- Closes the front of a TV cabinet below its doors and stiffens the front edge of the floor panel.
- Datum: middle of the cabinet, on the case's front plane, at floor level. Sizes in mm.
- Posts: pine, inner faces at ±529.5, 40 deep from the front plane.
- Floor panel: 15 thick MDF, from 49 to 64 high. Its front edge meets the back of this part, and its upper face must run on flush.
- Doors: lower edges 67 high.
- Keep at least 15 clear of the floor.
- Load: 80 N down on the floor panel's front edge at the middle. The panel has feet of its own at ±305.
- The buyer fits the ends to the posts with a screwdriver. No fixing may show in front.
- Dry indoor use, dark-walnut look. 10,000 needed yearly.

This is a long, straight, visible part, so I cut it from an MDF length already wrapped in walnut paper: 1,059 × 22 × 40 mm, with its long edges rounded to 1 mm. Its upper face is flush with the floor panel and its underside is 24 mm off the floor.

Over the 610 mm between the feet, 80 N would bend the rail alone by 80 × 610³ / (48 × 2500 × 117,300) = 1.3 mm, and the panel shares the load. Four dowels in the back line up with the panel's mid-thickness.

Each end takes a cam bolt and a dowel. The cam bore opens at the back and is 12 mm deep, so 10 mm of wood hides it from the front. Bolt and dowel sit 13 and 30 mm above the lower edge, and together they stop the rail from twisting.

The part in CadQuery (millimetres):

```python
"""Lower rail.

Origin: middle of the rail's length and thickness, on its underside, which is
11 mm behind the case's front plane and 24 mm above the floor. Y points to the rear.
"""

import cadquery as cq

WIDTH = 1213
BOARD = 15  # MDF, over its walnut paper
EASE = 1  # radius on edges that a hand meets
OVERHANG = 35
POST_W = 42
LOWER_RAIL_H = 40
LOWER_RAIL_T = 22
CAM_D, CAM_DEPTH, CAM_REACH = 15, 12, 34  # 15 mm cam for a 34 mm bolt
BOLT_BORE = 8
DOWEL_D, DOWEL_L = 6, 30
SPARE = 1  # at the floor of a hole
BITE = 10
RAIL_DOWELS = (130, 400)  # x
RAIL_BOLT = 13
RAIL_DOWEL = 30
SIDE_X = WIDTH / 2 - OVERHANG - POST_W

rail = (
    cq.Workplane("XY")
    .box(2 * SIDE_X, LOWER_RAIL_T, LOWER_RAIL_H, centered=(True, True, False))
    .edges("|X")
    .fillet(EASE)
)

# Bores in the ends, for the posts' cam bolts and dowels
left_end = cq.Workplane("YZ", origin=(-SIDE_X, 0, 0))
bolt_bores = (
    left_end.center(LOWER_RAIL_T / 2 - BOARD / 2, RAIL_BOLT)
    .circle(BOLT_BORE / 2)
    .extrude(CAM_REACH)
    .mirror("YZ", union=True)
)
end_dowels = (
    cq.Workplane("YZ", origin=(-SIDE_X, 0, RAIL_DOWEL))
    .circle(DOWEL_D / 2)
    .extrude(SPARE + DOWEL_L - BITE)
    .mirror("YZ", union=True)
)

# Bores in the rear face, for the cams and the bottom's dowels
cams = (
    cq.Workplane("XZ", origin=(0, LOWER_RAIL_T / 2, 0))
    .pushPoints([(s * (SIDE_X - CAM_REACH), RAIL_BOLT) for s in (1, -1)])
    .circle(CAM_D / 2)
    .extrude(CAM_DEPTH)
)
rear_dowels = (
    cq.Workplane("XZ", origin=(0, LOWER_RAIL_T / 2, 0))
    .pushPoints([(s * x, LOWER_RAIL_H - BOARD / 2) for x in RAIL_DOWELS for s in (1, -1)])
    .circle(DOWEL_D / 2)
    .extrude(SPARE + BITE)
)

result = rail.cut(cams).cut(bolt_bores).cut(end_dowels).cut(rear_dowels)
```
